Behind a moving table, a polyurethane cover band comes down from its lifted path and has to be pressed back into the cylinder's 8 mm slot, at up to 3 m/s, by a part at each end of the table: two a cylinder, 3,000 a year. Taking x from the table's middle and v outward along the slot from the bore's axis, the band is 19 mm wide and 1.5 mm thick, and settles on the barrel's face at v 32.5 by x 81, along an arc of 99 mm radius. The part hangs on the inner face of an end plate at x 80, which has a hole for one M3 screw at v 39.5 over the slot's middle, under a flat roof at v 44.2; from drive to drive the height between table and barrel scatters by 0.35 mm.

The scatter in height is the danger: a sole as wide as the band could pinch it against the barrel. So only a runner 6 mm wide touches the band. It is narrower than the slot, and over the open slot the band can give. Beside the runner the sole stands 0.6 mm clear of the band, more than the 0.35 mm of scatter.

The shoe is moulded in acetal, which slides on polyurethane without grease. Its sole follows the band's arc over 14 mm, 0.1 mm off at the runner, and the edge that meets the rising band is rounded.

One M3 screw holds it, in a hole tapped right through a boss. The flat top lies 0.15 mm under the roof, so the shoe can't turn on that screw. Two pockets from the outer face leave walls of about 2 mm, and the end plate covers them.

The part in build123d (millimetres):

```python
"""Band shoe."""

from build123d import *

TAP_DRILL = {3: 2.5, 4: 3.3, 5: 4.2, 6: 5.0}
FACE_V = 32.5  # the sloping face in which the slot opens
COVER_BAND_W = 19
COVER_BAND_T = 1.5
COVER_BAND_TOP = FACE_V + COVER_BAND_T
COVER_LIFT, COVER_FLAT_HALF, COVER_LIFT_HALF = 9, 22, 81
GUIDE_PLAY = 0.1
CARRIAGE_HALF, PLATE_T = 85, 5
APRON_HALF = CARRIAGE_HALF - PLATE_T
TUNNEL_V = 44.2
SHOE_L, SHOE_WALL, SHOE_TOP, SHOE_BOSS_W, SHOE_SCREW_V = 14, 2, TUNNEL_V - 0.15, 6, 39.5
SHOE_RUNNER_W, SHOE_RELIEF = 6, 0.5  # the sole stands back on both sides of a runner that is narrower than the slot
DRAFT = 1
SIDES = (-1, 1)  # a pocket on each side of the screw's boss
HANG = (Align.CENTER, Align.CENTER, Align.MAX)


def face_at(point, outward):
    """A place on a face, with z pointing out of the metal."""
    return Plane(origin=point, z_dir=outward).location


def s_radius(run, rise):
    """Radius of the two equal arcs that shift a band by rise over run."""
    return (run**2 + rise**2) / (4 * rise)


LIFT_R = s_radius(COVER_LIFT_HALF - COVER_FLAT_HALF, COVER_LIFT)


def shoe_cores():
    """Two pockets and the screw's cored hole, from the shoe's outer face."""
    face = Plane.YZ.offset(APRON_HALF)
    width, low, high = COVER_BAND_W / 2 - SHOE_WALL - SHOE_BOSS_W / 2, COVER_BAND_TOP + SHOE_RELIEF + SHOE_WALL + 0.5, SHOE_TOP - SHOE_WALL
    with BuildPart() as cores:
        with BuildSketch(face):
            with Locations(*[(s * (SHOE_BOSS_W + width) / 2, (low + high) / 2) for s in SIDES]):
                RectangleRounded(width, high - low, 1)
        extrude(amount=SHOE_WALL - SHOE_L, taper=DRAFT)
        with Locations(face_at((APRON_HALF, 0, SHOE_SCREW_V), (1, 0, 0))):
            Cone(TAP_DRILL[3] / 2 - 0.2, TAP_DRILL[3] / 2 - 0.05, SHOE_L, align=HANG)
    return cores.part


def shoe_block(width, gap):
    """A drafted block whose curved sole stands that far over the cover band."""
    with BuildPart() as block:
        with BuildSketch(Plane.YZ.offset(APRON_HALF)):
            with Locations((0, SHOE_TOP)):
                Rectangle(width, SHOE_TOP - FACE_V, align=(Align.CENTER, Align.MAX))
        extrude(amount=-SHOE_L, taper=0.6)
        with BuildSketch(Plane.XZ):
            with Locations((COVER_LIFT_HALF, FACE_V + LIFT_R)):
                Circle(LIFT_R - COVER_BAND_T - gap)
        extrude(amount=width, both=True, mode=Mode.INTERSECT)
        fillet(block.faces().sort_by(Axis.X)[0].edges().sort_by(Axis.Z)[0], 1)
    return block.part


def band_shoe_blank():
    """As moulded, at the table's +x end; x is taken from the table's middle, y runs across the slot, and z is v. Its runner clips the cover band back in; it bears over the open slot, where the band can give."""
    with BuildPart() as shoe:
        add(shoe_block(COVER_BAND_W, GUIDE_PLAY + SHOE_RELIEF))
        add(shoe_block(SHOE_RUNNER_W, GUIDE_PLAY))
        add(shoe_cores(), mode=Mode.SUBTRACT)
    return shoe.part


with BuildPart() as shoe:
    add(band_shoe_blank())
    with Locations(face_at((APRON_HALF, 0, SHOE_SCREW_V), (1, 0, 0))):
        Hole(3 / 2)

result = shoe.part
```
